Behind the two uprights of a 2.5 m lift mast run cross rungs, set back so that the lift carriage and its cable pass in front of them. This piece carries one end of a rung. From the upright's back face, a steel flange 40 mm wide and 3 mm thick, the rung's rear face lies 64 mm away. The rung is a box tube, 45 mm high and 20 mm deep, with its ends mitred at 45°; its end is 1 mm inside the upright's outer face. A 4 mm hole under the rung's middle lets the air out of rung and stubs in welding. When someone pushes the vehicle sideways with 170 N, close to tipping it, the rung twists this piece with about 26 N m. It shows, and stands in a dry hall. Seven rungs to a mast and 300 masts a year make 4,200 pieces.

Twisting is the main load, and a closed section resists it best. The stub is cut from the rung's own S235 tube, 45 × 20 × 1.5 mm: 26 N m on an enclosed area of 805 mm² gives 11 MPa. An open angle or a flat bar of the same weight would twist far more.

One end is sawn square and welds to the flange, which is twice as wide as the tube, so there is room for a fillet on all but the outer side. The other is mitred at 45° to meet the rung, and the corner closes without caps or exposed tube ends. That makes the stub 64 mm long on its outer side and 44 mm on its inner.

At 4,200 a year, two saw cuts and no drilling keep the piece cheap.

CAD program (build123d, mm):

```python
"""Rung stub, drawn on end: z runs rearward from the upright's back face, x toward the mast's outer side, and the tube's height lies along y."""

from build123d import *

MAST_X = 266
CHANNEL_D = 60
MAST_BACK = MAST_X + CHANNEL_D / 2
RUNG_BACK = 360
RUNG_H = 45
RUNG_W = 20
RUNG_T = 1.5
RUNG_R = 3


def rung_section():
    with BuildSketch() as section:
        RectangleRounded(RUNG_W, RUNG_H, RUNG_R)
        RectangleRounded(RUNG_W - 2 * RUNG_T, RUNG_H - 2 * RUNG_T, RUNG_R - RUNG_T, mode=Mode.SUBTRACT)
    return section.sketch


with BuildPart() as stub:
    extrude(rung_section(), RUNG_BACK - MAST_BACK)
    split(bisect_by=Plane((0, 0, RUNG_BACK - MAST_BACK - RUNG_W / 2), z_dir=(1, 0, -1)))

result = stub.part
```
